This nut clamps the inner rings of two bearings on a ball screw and must not work loose at 3,000 rpm and thrust of up to 4.3 kN. The screw has an M12 x 1 thread in front of the bearings; with the ring's face as zero, the nut passes through a 24 mm hole from 0 to 4 mm, beyond which the housing is open, and a coupling begins at 12.5 mm. The ring is about 17 mm across and nothing may touch the outer ring around it. A fitter tightens the nut along the axis through a 37 mm opening and can lock it only from the side, with a small key, between 1.5 and 6.5 mm from the ring or farther out. The shop makes 1,000 a year.

Tightening through a 37 mm opening calls for a deep socket, so the nut is turned from 22 mm hexagon bar in C45. Its corners measure 25.4 and would not enter the 24 mm hole. The hexagon is therefore only 6 long, at the outer end, and the rest is turned to 21.5. At 11 long, the nut stays 1.5 short of the coupling.

A boss, 17 across and 1.5 high, bears on the inner ring alone. Its face has 102 mm², so 4.3 kN adds 42 MPa. Boss face and thread are cut in one chucking, because a nut out of square would bend the screw.

For locking, an M4 hole runs in from one flat, 5.5 from the ring. The wall there is 5 thick, which holds a set screw 4 long and a 1 mm soft pad that spares the thread; the screw ends flush with the flat. The part is blackened.

CAD program (OpenSCAD, mm):

```openscad
// Locknut. Along y from its outer end, which looks toward the motor; its boss bears on the inner ring,
// whose face is at y = 11, and the set screw stands in the flat toward +x.

$fn = 96;
eps = 0.01;

LEAD_IN = 0.5;  // chamfers of bores
EDGE = 0.3;     // chamfers of small holes and edges
FIXED_BORE = 12;
COLLAR_D = 17;
LOCK_D = 21.5;
LOCK_L = 11;
LOCK_BOSS = 1.5;
LOCK_SET_Y = 5.5;
LOCK_FLATS = 22;
LOCK_HEX_L = 6;  // a deep socket reaches the hexagon through the motor flange
LOCK_CHAMFER = 30;
SET_TAP_D = 4;

r = LOCK_D / 2;
boss = COLLAR_D / 2;
thread = FIXED_BORE / 2;
body = LOCK_L - LOCK_BOSS;
flat = LOCK_FLATS / 2;
past_corners = 0.6 * LOCK_FLATS;

module hexagon() {
    translate([0, 0, -eps])
        linear_extrude(LOCK_L + 2 * eps)
            rotate(30)
                circle(r = flat / cos(30), $fn = 6);
}

// A solid of revolution from (radius, length) corners.
module turned() {
    rotate_extrude()
        polygon([
            [thread, 0],
            [r, 0],
            [past_corners, (past_corners - r) * tan(LOCK_CHAMFER)],
            [past_corners, LOCK_HEX_L],
            [r, LOCK_HEX_L],
            [r, body - LEAD_IN],
            [r - LEAD_IN, body],
            [boss, body],
            [boss, LOCK_L],
            [thread + EDGE, LOCK_L],
            [thread, LOCK_L - EDGE]
        ]);
}

module set_screw_hole() {
    translate([0, 0, LOCK_SET_Y])
        rotate([0, 90, 0])
            cylinder(d = SET_TAP_D, h = flat + eps);
}

module nut() {
    difference() {
        intersection() {
            hexagon();
            turned();
        }
        set_screw_hole();
    }
}

rotate([-90, 0, 0])
    nut();
```
